In a powered ankle brace, a 2.5 mm rope passes under the wearer's heel inside a 5 mm nylon tube and lifts the heel through the shoe's foam sole; this part sits in the sole and passes the lift from tube to foam. The tube runs straight across the shoe for 43.5 mm each side of the middle, then turns upward on a 6.5 mm radius. Its axis is 9 mm above the floor and 17 mm below the wearer's heel, and the part may reach 50 mm to each side. The rope lifts with up to 980 N in all at every step and 1,470 N at times, and the foam should see no more than 0.5 MPa at each step. Sweat and damp get in, and 40 are needed a year.

980 N at 0.5 MPa needs at least 1,960 mm² of foam. A flange of 26 × 84 mm gives about 2,170, so the foam sees about 0.45 MPa.

The flange is only 1.2 mm thick, so a keel 10 mm wide and 9.5 mm deep does the bending work. With the ends lifted and the foam pressing along the length, the middle sees about 490 N × (45 - 21) mm = 11.8 N m. On the grooved section's 106 mm³ that is near 110 MPa, comfortable for milled 7075-T6 at each step.

Sweat would pit the bare alloy, so the plate is clear anodised after milling. That can cost a third of the alloy's fatigue strength of about 160 MPa; the 107 MPa left still covers a stress that swings by 55 MPa either way about its mean.

The tube lies in a 5 mm groove, open from below so that it can be laid in. The groove turns up at both ends and backs the tube where the rope bends. The fins beside it are 2.5 mm thick and end 0.5 mm below the tube, so the tube never carries what is under it.

Keel, groove and outline are milled from below in one set-up; a second faces the flange.

The model, in FreeCAD:

```python
"""Heel plate, measured from the middle of the tube's axis, 9 above the floor: x along the shoe, y across it, z up."""

import math
import FreeCAD as App
import Part
from FreeCAD import Vector

tube_d = 5
tube_half = 43.5
tube_turn = (60, 6.5)
heel_plate_w, heel_plate_half, heel_plate_t, heel_plate_r = 26, 42, 1.2, 4
keel_w, keel_half, keel_z, keel_fillet = 10, 47, (-3, 6.5), 2.2  # its fins stand 0.5 below the tube


def edges_at(shape, x, y):
    """The upright edges at (+-x, +-y)."""
    return [e for e in shape.Edges
            if abs(abs(e.CenterOfMass.x) - x) < 1e-4 and abs(abs(e.CenterOfMass.y) - y) < 1e-4]


def tube_groove():
    """The upper half of the tube, which turns up at each end, and all that lies below it."""
    r, turn_r = tube_d / 2, tube_turn[1]
    section = Part.Face(Part.Wire([
        Part.Arc(Vector(-r, 0, 0), Vector(0, 0, r), Vector(r, 0, 0)).toShape(),
        Part.makeLine(Vector(r, 0, 0), Vector(-r, 0, 0)),
    ]))
    pieces = [section.translated(Vector(0, -tube_half, 0)).extrude(Vector(0, 2 * tube_half, 0))]
    for side in (-1, 1):
        end = section.translated(Vector(0, side * tube_half, 0))
        pieces.append(end.revolve(Vector(0, side * tube_half, turn_r), Vector(side, 0, 0), 90))

    y_end = tube_half + turn_r
    y_mid = tube_half + turn_r * math.sin(math.radians(45))
    z_mid = turn_r - turn_r * math.cos(math.radians(45))
    left, right = Vector(-r, -y_end, turn_r), Vector(-r, y_end, turn_r)
    start, stop = Vector(-r, -tube_half, 0), Vector(-r, tube_half, 0)
    below = Part.Face(Part.Wire([
        Part.Arc(left, Vector(-r, -y_mid, z_mid), start).toShape(),
        Part.makeLine(start, stop),
        Part.Arc(stop, Vector(-r, y_mid, z_mid), right).toShape(),
        Part.makeLine(right, Vector(-r, y_end, -tube_d)),
        Part.makeLine(Vector(-r, y_end, -tube_d), Vector(-r, -y_end, -tube_d)),
        Part.makeLine(Vector(-r, -y_end, -tube_d), left),
    ]))
    return below.extrude(Vector(tube_d, 0, 0)).multiFuse(pieces)


plate_z = keel_z[1] - heel_plate_t
plate = Part.makeBox(heel_plate_w, 2 * heel_plate_half, heel_plate_t,
                     Vector(-heel_plate_w / 2, -heel_plate_half, plate_z))
plate = plate.makeFillet(heel_plate_r, edges_at(plate, heel_plate_w / 2, heel_plate_half))
plate = plate.fuse(Part.makeBox(keel_w, 2 * keel_half, heel_plate_t,
                                Vector(-keel_w / 2, -keel_half, plate_z))).removeSplitter()
plate = plate.makeFillet(keel_fillet, edges_at(plate, keel_w / 2, heel_plate_half))

keel = Part.makeBox(keel_w, 2 * keel_half, plate_z - keel_z[0], Vector(-keel_w / 2, -keel_half, keel_z[0]))
plate = plate.fuse(keel).removeSplitter()
plate = plate.cut(tube_groove())  # the groove turns up at each end, and backs the tube where the rope bends

result = plate.removeSplitter()
Part.show(result)
```
